A carbon-spring prosthetic foot for the left leg needs a soft, foot-shaped cover that fills a shoe for a 25 cm foot and stays on while the toe springs up by about 23 mm. From the heel end of the lowest spring's underside, that spring runs 191.5 mm forward, 3.5 mm thick, 44 mm wide at the heel and 58 at the ball, where it lies 8 mm lower. On it sit an elastic heel cap, 48 mm wide with its top 23.5 mm up, and a toe cap, 52 mm wide, ending 199 mm ahead with its top 4 mm up. Springs 44 mm wide rise through the ankle. A separate sole, from 8 mm behind to 200 mm ahead and 49 to 66 mm wide, is bonded into the underside and takes the wearer's weight. Sweat, rain and daily shoe changes are normal; 4,000 a year.

The cover must bend with the springs and resist them as little as it can, so it is skinned polyurethane foam with a wall of about 5 mm over the instep, thinning to 2.5 mm at the ankle's rim, which has to stretch over the foot.

A hollow foot with a narrow ankle traps its core. I leave the underside open for the sole and make the hollow nowhere wider than that opening, so the core draws straight down. The price is thicker foam beside and behind the hollow: up to about 15 mm at the sides of the ball, where it resists the springs more than a 5 mm wall would, and about 19 mm behind the heel at the lip. The mould needs two halves and a slide for the toes.

Two details hold the cover on. A lip behind the heel reaches down to 23.1 mm, 0.4 mm below the heel cap's top, and presses on it. In front, the general hollow ends and only a close pocket for the toe cap continues above the sole.

Beyond the pocket the toes are solid. Outside, the shell is about 250 mm long and 88 mm wide. Toes, nails and the cleft beside the big toe are there for looks.

The part in build123d (millimetres):

```python
"""Foot shell of a left foot: x forward, y to the little toe's side, z up.

The origin is at the knee's height; the heel end of the lowest spring's underside lies at x -54, y 0, z -454.6.
"""

import math
from bisect import bisect
from functools import cache
from itertools import accumulate
from build123d import *

def sin(degrees):
    return math.sin(math.radians(degrees))


def cos(degrees):
    return math.cos(math.radians(degrees))


FOOT = [
    (35, -363, -48.5, -359, -28, 28, 0.5, 2.2),
    (37, -364, -50.5, -360, -29.5, 29.5, 0.5, 2.2),
    (38.7, -367, -52, -366, -30, 30, 0.5, 2.2),
    (42, -373, -57, -392, -31, 31, 0.5, 2.2),
    (47, -380, -65, -422, -32, 32, 0.45, 2.3),
    (51, -386, -70, -442, -33, 33, 0.4, 2.5),
    (55, -390, -62, -455.5, -33, 34, 0.35, 2.7),
    (59, -394, -42, -460.5, -33, 35, 0.35, 3.2),
    (65, -399, -14, -460, -32, 36, 0.35, 3.7),
    (73, -405, 20, -459.5, -32, 38, 0.35, 3.7),
    (84, -415, 54, -461, -35, 41, 0.35, 3.5),
    (99, -426, 84, -466, -41, 44, 0.35, 3.6),
    (116, -433, 110, -469, -43, 45, 0.42, 3.6),
    (132, -437, 131, -469, -42, 45, 0.5, 3.4),
    (146, -438, 146, -468, -41, 44, 0.54, 3.4),
    (158, -439, 158, -466, -40, 43, 0.55, 3.4),
    (168, -440, 168, -463, -39, 42, 0.53, 3.6),
    (176, -443, 176, -460, -37, 40, 0.5, 3.6),
    (180, -447, 180, -456, -34, 37, 0.5, 3.6),
    (181, -451, 181, -452, -31, 34, 0.5, 3.6),
]
SHELL_WALL, SHELL_RIM = 5, 2.5
SOLE, SOLE_CORNERS = [(-62.2, 24.7), (-20, 25.7), (45, 25.7), (96, 33), (146, 29)], (24.5, 10)  # x and half width
HEEL_LIP_X, HEEL_LIP_Z, TOE_POCKET_X = -49, -431.5, 131  # the shell snaps over the heel cap and hugs the toe cap
TOES = [(-50, 10, 0), (-39, 8, 0), (-33, 4, 0), (-26, 2.5, 0), (-20, 3.5, 0.04), (-16, 6, 0.22), (-12, 9, 0.5), (-8, 4, 0.25), (-2, 0.5, 0.07), (2, 1.5, 0.1),
        (6, 4.5, 0.2), (12, 4.5, 0.1), (16, 7, 0.13), (20, 12, 0.22), (25, 14, 0.12), (28, 17, 0.14), (31, 22, 0.2), (36, 25, 0.08), (41, 29, 0.05), (50, 31, 0)]
TOE_GROWTH = [(0, 0, 0, 2.2), (95, 0, 0, 2.2), (118, 0.12, 0.04, 2.4), (135, 0.4, 0.3, 2.9), (152, 0.75, 0.75, 3.6), (168, 0.97, 1, 4), (182, 1, 1, 4)]
CLEFT_END, CLEFT_Y, CLEFT_W = 158, -12, 2.4
NAILS = [(164, -27, 15, 14), (170, -2, 8, 7), (166, 12, 7, 6.5), (157, 25, 6, 5.5), (147, 36, 5, 4.5)]  # x, y, length, width
NAIL_DEEP = 0.9
FOOT_BACK = -9
LEAF_W, LEAF_TOP, LEAF_BEND = 44, -301, 32
FOREFOOT_T = 8
HEEL_T = 5
TIP_T = 4
UPRIGHT = [(52, -18, LEAF_BEND), (7, 86, LEAF_BEND)]
FOREFOOT = [*UPRIGHT, (117.5, 22, 58), (10, 0, 0)]
COUPLING = [*UPRIGHT, (54, 0, 0)]
HEEL = [(28, 47, 58), (29, 0, 0)]
BASE_T, BASE_START, BASE_TOE_W = 3.5, (-54, -454.6), 58
BASE = [(96, -8, 20), (56, 8, 20 + BASE_T), (34, 0, 0)]
TOE_ROUND = 6


def blend(rows, at):
    """The row at a station between the given ones, on curves that never overshoot them."""
    rates = [[(v - u) / (b[0] - a[0]) for u, v in zip(a, b)] for a, b in zip(rows, rows[1:])]
    k = min(max(bisect([row[0] for row in rows], at) - 1, 0), len(rows) - 2)
    start, end = ([2 * p * q / (p + q) if p * q > 0 else 0 for p, q in zip(rates[max(i - 1, 0)], rates[min(i, len(rates) - 1)])] for i in (k, k + 1))
    h = rows[k + 1][0] - rows[k][0]
    t = (at - rows[k][0]) / h
    return [(1 + 2 * t) * (1 - t) ** 2 * a + t * (1 - t) ** 2 * h * p + t * t * (3 - 2 * t) * b + t * t * (t - 1) * h * q
            for a, b, p, q in zip(rows[k], rows[k + 1], start, end)][1:]


def even(rows, count):
    """So many rows at even steps along the surface: a loft through uneven sections bulges."""
    run = [0, *accumulate(math.hypot(b[0] - a[0], max(abs(v - u) for u, v in zip(a[1:], b[1:]))) for a, b in zip(rows, rows[1:]))]
    return [blend([(s, *row) for s, row in zip(run, rows)], run[-1] * i / (count - 1)) for i in range(count)]


def closed(skin):
    """The solid inside faces that meet edge to edge."""
    shell = Shell(skin)
    return Solid(shell if Solid(shell).volume > 0 else -shell)


def oval(low, mid, high, half, n_low, n_high, count=5):
    """Points (along, across) round a section that is widest at mid. n: 2 an ellipse, 4 nearly square."""
    quarters = []
    for reach, n in ((low - mid, n_low), (high - mid, n_high)):
        fine = [(mid + reach * abs(cos(a)) ** (2 / n), half * sin(a) ** (2 / n)) for a in range(91)]
        run = [0, *accumulate(math.dist(a, b) for a, b in zip(fine, fine[1:]))]
        quarters.append([blend([(s, *p) for s, p in zip(run, fine)], run[-1] * k / count) for k in range(count + 1)])
    side = quarters[0] + quarters[1][-2::-1]
    return side + [(u, -v) for u, v in side[-2:0:-1]]


def foot_ring(row, wall=0.0, quarter=5):
    top_x, top_z, sole_x, sole_z, inner, outer, widest, n = row
    sole, top = Vector(sole_x, (inner + outer) / 2, sole_z), Vector(top_x, (inner + outer) / 2, top_z)
    span = (top - sole).length
    return [sole + (top - sole) * (u / span) + Vector(0, v, 0)
            for u, v in oval(wall, widest * span, span - wall, (outer - inner) / 2 - wall, n, blend(TOE_GROWTH, top_x)[2], quarter)]


def toed_ring(row, quarter=45):
    """A section of the foot from its outer side all round; toward the toes its points fall back to their tips and sink into their furrows."""
    points, section = foot_ring(row, 0, quarter), []
    fall, sink, _ = blend(TOE_GROWTH, row[0])
    for point in points[quarter:] + points[:quarter + 1]:
        (back, furrow), high = blend(TOES, point.Y), point.Z - points[quarter].Z
        late = 6 if high < 0 else 3 - 2 * math.exp(-((point.Y - CLEFT_Y) / 12) ** 2)  # only the big toe's furrow runs up the instep
        section.append(point - Vector(back * fall, 0, high * furrow * sink ** late))
    return section


def foot_skin():
    """One skin from the rim to the toes, closed round their tips."""
    run = [0, *accumulate(math.sqrt(max(math.dist(a[:2], b[:2]), math.dist(a[2:4], b[2:4]))) for a, b in zip(FOOT, FOOT[1:]))]
    rings = [toed_ring(blend([(s, *row) for s, row in zip(run, FOOT)], run[-1] * k / 79)) for k in range(80)]
    skin = Face.make_surface_from_array_of_points(rings, 0.15, min_deg=3)
    rim, tips = (skin.edges().sort_by(lambda edge: edge.distance_to(points[len(points) // 2]))[0] for points in (rings[0], rings[-1]))
    turn = tips.param_at_point(tips.closest_points(rings[-1][len(rings[-1]) // 2])[0])
    return closed([skin, Face(Wire([rim])), Face.make_surface_from_curves(tips.trim(0, turn), tips.trim(turn, 1).reversed(reconstruct=True))])


@cache
def foot_form():
    skin = foot_skin()
    with BuildPart() as form:
        add(skin)
        with BuildSketch(Plane.XY.offset(FOOT[-1][1])):  # the cleft beside the big toe
            with Locations((CLEFT_END + 20, CLEFT_Y)):
                SlotOverall(40, CLEFT_W)
        extrude(amount=20, both=True, mode=Mode.SUBTRACT)
        for x, y, long, wide in NAILS:
            point, normal = max(skin.find_intersection_points(Axis((x, y, 0), (0, 0, -1))), key=lambda hit: hit[0].Z)
            with BuildSketch(Plane(point, Vector(0, 1, 0).cross(normal), normal).offset(-NAIL_DEEP)):
                RectangleRounded(long, wide, 0.35 * wide)
            extrude(amount=3, mode=Mode.SUBTRACT)
    return form.part


def under_base(height):
    """All that lies under the base spring's lower face, and up to that height over it."""
    run = 30
    legs = [(BASE[0][0] + run, *BASE[0][1:]), BASE[1], (BASE[2][0] + run, 0, 0)]
    with BuildPart() as bed:
        for face in (height, -16):
            extrude(leaf_section(BASE_AT * Pos(-run, 0, 0), legs, [(face, face)] * len(legs)), BASE_TOE_W, both=True)
    return bed.part


def sole_prism():
    """All that stands over and under the sole."""
    with BuildPart() as prism:
        with BuildSketch(Plane.XY.offset(BASE_START[1])):
            Polygon(*[(x, -y) for x, y in SOLE], *reversed(SOLE), align=None)
            for end, radius in zip((0, -1), SOLE_CORNERS):
                fillet(vertices().group_by(Axis.X)[end], radius)
        extrude(amount=120, both=True)
    return prism.part


@cache
def foot_last():
    """The room inside the shell, whose wall thins toward the rim; the toes are solid."""
    rows = even([row for row in FOOT[2:] if row[0] < CLEFT_END], 30)
    rings = [foot_ring(row, 0, 12) for row in rows]
    room = [[p + Vector(0, 0, lift) for p in foot_ring(FOOT[0], SHELL_RIM, 12)] for lift in (4, -3)]
    for before, here, after in zip(rings, rings[1:], rings[2:]):
        normals = [(here[(k + 1) % len(here)] - here[k - 1]).cross(after[k] - before[k]).normalized() for k in range(len(here))]
        room.append([p - n * SHELL_WALL for p, n in zip(here, normals)])
    room.append(foot_ring(rows[-1], SHELL_WALL, 12))
    skin = Face.make_surface_from_array_of_points([points[24:] + points[:25] for points in room], 0.25, min_deg=3)
    with BuildPart() as last:
        add(closed([skin, *(Face(Wire([end])) for end in skin.edges() if (end @ 0 - end @ 1).length < 0.001)]))
        add(under_base(3 * BASE_T))
        split(bisect_by=Plane.YZ.offset(TOE_POCKET_X), keep=Keep.BOTTOM)
        for held in (under_base(BASE_T), toe_block(), heel_block()):
            add(held)
        add(sole_prism(), mode=Mode.INTERSECT)
        with Locations((HEEL_LIP_X, 0, HEEL_LIP_Z)):
            Box(30, 80, 100, align=(Align.MAX, Align.CENTER, Align.MIN), mode=Mode.SUBTRACT)
    return last.part


def leaf_frames(start, legs):
    """Where each straight of a leaf begins, and where the last ends: x along the leaf, z through it."""
    frames = [start]
    for straight, turn, radius in legs:
        lift = math.copysign(radius, turn)
        frames.append(frames[-1] * Pos(straight, 0, lift) * Rot(0, -turn, 0) * Pos(0, 0, -lift))
    return frames


def leaf_section(start, legs, taper):
    """A leaf seen from the side."""
    def spot(frame, x, z):
        point = (frame * Pos(x, 0, z)).position
        return point.X, point.Z
    frames = leaf_frames(start, legs)
    with BuildSketch(Plane.XZ, mode=Mode.PRIVATE) as section:
        with BuildLine():
            for face in (taper, [(0, 0)] * len(legs)):
                for k, (straight, turn, radius) in enumerate(legs):
                    flat = Line(spot(frames[k], 0, face[k][0]), spot(frames[k], straight, face[k][1]))
                    if turn:
                        halfway = leaf_frames(frames[k], [(straight, turn / 2, radius)])[1]
                        ThreePointArc(flat @ 1, spot(halfway, 0, (face[k][1] + face[k + 1][0]) / 2), spot(frames[k + 1], 0, face[k + 1][0]))
            for end, thickness in ((frames[0], taper[0][0]), (frames[-1], taper[-1][1])):
                Line(spot(end, 0, 0), spot(end, 0, thickness))
        make_face()
    return section.sketch


FOREFOOT_AT = COUPLING_AT = Pos(FOOT_BACK - FOREFOOT_T, 0, LEAF_TOP) * Rot(0, 90, 0)
COUPLING_TIP = leaf_frames(COUPLING_AT, COUPLING)[-1]
HEEL_AT = COUPLING_TIP * Pos(0, 0, -HEEL_T) * Rot(0, 180, 0)
BASE_AT = Pos(BASE_START[0], 0, BASE_START[1])
FOREFOOT_TIP, HEEL_TIP, BASE_TIP = (leaf_frames(*leaf)[-1] for leaf in ((FOREFOOT_AT, FOREFOOT), (HEEL_AT, HEEL), (BASE_AT, BASE)))


def toe_block():
    tip, floor = FOREFOOT_TIP.position, BASE_TIP.position.Z + BASE_T
    with BuildPart() as cap:
        with BuildSketch(Plane.XY.offset(floor)):
            with Locations((tip.X + 6.5, 0)):
                Rectangle(18, LEAF_W + 8, align=(Align.MAX, Align.CENTER))
            fillet(vertices().group_by(Axis.X)[-1], TOE_ROUND + 2)
        extrude(amount=tip.Z + TIP_T + 3 - floor)
    return cap.part


def heel_block():
    tip, floor = HEEL_TIP.position, BASE_START[1] + BASE_T
    with BuildPart() as cap:
        with BuildSketch(Plane((tip.X, 0, floor))):
            with Locations((LEAF_W / 2 + 2 - 9, 0)):
                Circle(LEAF_W / 2 + 2)
            with Locations((10, 0)):
                Rectangle(40, 60, align=(Align.MAX, Align.CENTER), mode=Mode.INTERSECT)
        extrude(amount=HEEL_LIP_Z + 0.4 - floor)  # the shell's lip presses on it
    return cap.part


with BuildPart() as shell:
    add(foot_form())
    add(foot_last(), mode=Mode.SUBTRACT)

result = shell.part
```
